This part connects a driven rear wheel to its half shaft on a patrol vehicle.

Datum: the wheel's middle plane; mm, outward positive.
- Shaft: 19.98 diameter from a shoulder of 25 diameter at -30 to its end at 29. An M8 thread in the end takes a cap screw with a washer, 23 diameter and 4 thick.
- Key: DIN 6885, 6 × 6 × 40, centred at 0.
- Wheel: centring bore of 50.1 from 3 to 27, seating face at 3, five M6 threads on a 68 circle, 10 deep, open toward the vehicle.
- Nothing may stand out past the tyre, at 44.
- Torque: 40 N m at most, when the brake holds. Wheel load: 736 N.
- Wet roads, and wheels changed by fitters.
- 100 a year.

The key decides whether aluminium will do. At a radius of 10 mm, 40 N m pushes on it with 4,000 N. The key stands 2.5 mm into the hub over 34 mm of straight flank, so the pressure is 47 MPa, which 6061-T6 takes easily. The hub is turned from bar and its keyway broached right through.

A 50 mm barrel centres the wheel. An 84 mm flange, 8 thick, backs it from -5 to 3, with five 6.6 mm holes for screws from the inside.

The 20 mm bore runs 1 mm past the shaft's end, so the washer presses the hub against the shaft's shoulder and not on the shaft itself. Beyond that a 30 mm recess goes on to 43. Washer and screw head end at 42, so they are sunk in it and can't catch on anything.

The model, in FreeCAD:

```python
"""Rear hub."""

import math
import FreeCAD as App
import Part
from FreeCAD import Vector

SPOKES = 10
CLEAR = {3: 3.4, 4: 4.5, 5: 5.5, 6: 6.6, 8: 8.4}  # screw: clearance hole
SHAFT_D = 20
HUB_D = 50
HUB_FLANGE_D = 84
HUB_PCD = 68
HUB_FLANGE = (-5, 3)
REAR_HUB = (-30, 43)
SHAFT_END = 29
HUB_KEY = (6, 2.8)


def circle_of(count, d, start=0):
    return [(d / 2 * math.cos(math.radians(start + 360 * k / count)), d / 2 * math.sin(math.radians(start + 360 * k / count))) for k in range(count)]


def block(xs, ys, zs):
    return Part.makeBox(xs[1] - xs[0], ys[1] - ys[0], zs[1] - zs[0], Vector(xs[0], ys[0], zs[0]))


def holes(d, starts, depth):
    return [Part.makeCylinder(d / 2, depth, Vector(*start)) for start in starts]


def turned(*profile):
    """A round piece from its (diameter, z) corners."""
    points = [Vector(d / 2, 0, z) for d, z in profile]
    face = Part.Face(Part.makePolygon(points + points[:1]))
    return face.revolve(Vector(0, 0, 0), Vector(0, 0, 1), 360)


def keyway(shaft, width, depth, span):
    """The DIN 6885 keyway of a hub, toward +X."""
    return block((0, shaft / 2 + depth), (-width / 2, width / 2), span)


def hub_outside(span):
    return [(HUB_D - 1, span[0]), (HUB_D, span[0] + 0.5), (HUB_D, HUB_FLANGE[0]), (HUB_FLANGE_D, HUB_FLANGE[0]), (HUB_FLANGE_D, HUB_FLANGE[1]), (HUB_D, HUB_FLANGE[1]), (HUB_D, span[1] - 1), (HUB_D - 2, span[1])]


REAR_BORE = [(32, REAR_HUB[1]), (30, REAR_HUB[1] - 1), (30, SHAFT_END + 1), (SHAFT_D, SHAFT_END + 1), (SHAFT_D, REAR_HUB[0] + 0.5), (SHAFT_D + 1, REAR_HUB[0])]

hub = turned(*hub_outside(REAR_HUB), *REAR_BORE)
hub = hub.cut(holes(CLEAR[6], [(x, y, HUB_FLANGE[0]) for x, y in circle_of(SPOKES // 2, HUB_PCD)], 8))
hub = hub.cut(keyway(SHAFT_D, *HUB_KEY, REAR_HUB))

result = hub.removeSplitter()
Part.show(result)
```
